- One of two side bars that carry the lower leg in a powered leg exerciser; 3,000 a year.
- Distances run from the knee axis toward the ankle.
- Outside diameter 20, for the leg's slings.
- Knee end: a steel hinge half with a 20 mm collar ending at 34 and a spigot 16.1 in diameter, 9 long.
- Ankle end at 302: a plastic liner, 17 outside and 70 long, for a sliding foot rod.
- Clamp boss on top at 281, spigot 8.9; stop boss underneath at 250, spigot 6.9. Both spigots are 1.2 long.
- A 20 mm strut joins from below at 265; a lug at 58 has its pivot 33 below the axis.
- Loads: 110 N at the foot, up to 512 from the knee; 500 N of drive thrust through the lug's pivot.
- Wiped with disinfectant.

A bar with plain ends and several welded neighbours is best sawn from stock tube. Mild steel welds easily, and powder coating protects it afterwards.

I choose 20 x 1.8 mm. Its 16.4 mm bore takes the hinge's spigot, and the ankle end can be opened to 17 mm for the liner with 1.5 mm of wall left. That seat is reamed after welding, because the strut's weld lies within it and pulls it out of round. The wall also keeps the 1.2 mm boss spigots clear of the liner. Their holes are 9 mm on top and 7 mm underneath.

At the clamp boss, the foot load gives 110 x (512 - 281) = 25 N m. The 9 mm hole makes this the worst section for that load: about 111 MPa, even if the boss and the rod inside carry nothing. The thrust at the lug adds 500 x 33 = 16.5 N m nearer the knee, 38 MPa in the full tube. Yield is 235.

The part in FreeCAD (millimetres):

```python
"""Calf tube. From the knee toward -x."""

import FreeCAD as App
import Part
from FreeCAD import Vector

TUBE_D = 20
TUBE_WALL = 1.8
CALF_END, KNOB_FROM_END = 302, 21
COLLAR_END = 34
BOSS_SPIGOT_D = 9
LINER_D = 17
LINER_L = 70
STOP_FROM_END = 52
STOP_SPIGOT_D = 7


def tube(d, wall, x0, x1):
    start, along = Vector(x0, 0, 0), Vector(1, 0, 0)
    outside = Part.makeCylinder(d / 2, x1 - x0, start, along)
    bore = Part.makeCylinder(d / 2 - wall, x1 - x0, start, along)
    return outside.cut(bore)


def liner_seat(x, way):
    """The reamed mouth of a telescope."""
    return Part.makeCylinder(LINER_D / 2, LINER_L, Vector(x, 0, 0), Vector(way, 0, 0))


calf_tube = tube(TUBE_D, TUBE_WALL, -CALF_END, -COLLAR_END)
calf_tube = calf_tube.cut(liner_seat(-CALF_END, 1))
knob_hole = Part.makeCylinder(BOSS_SPIGOT_D / 2, TUBE_D, Vector(KNOB_FROM_END - CALF_END, 0, 0))
calf_tube = calf_tube.cut(knob_hole)
stop_hole = Part.makeCylinder(
    STOP_SPIGOT_D / 2, TUBE_D, Vector(STOP_FROM_END - CALF_END, 0, 0), Vector(0, 0, -1)
)
calf_tube = calf_tube.cut(stop_hole)

result = calf_tube.removeSplitter()
Part.show(result)
```
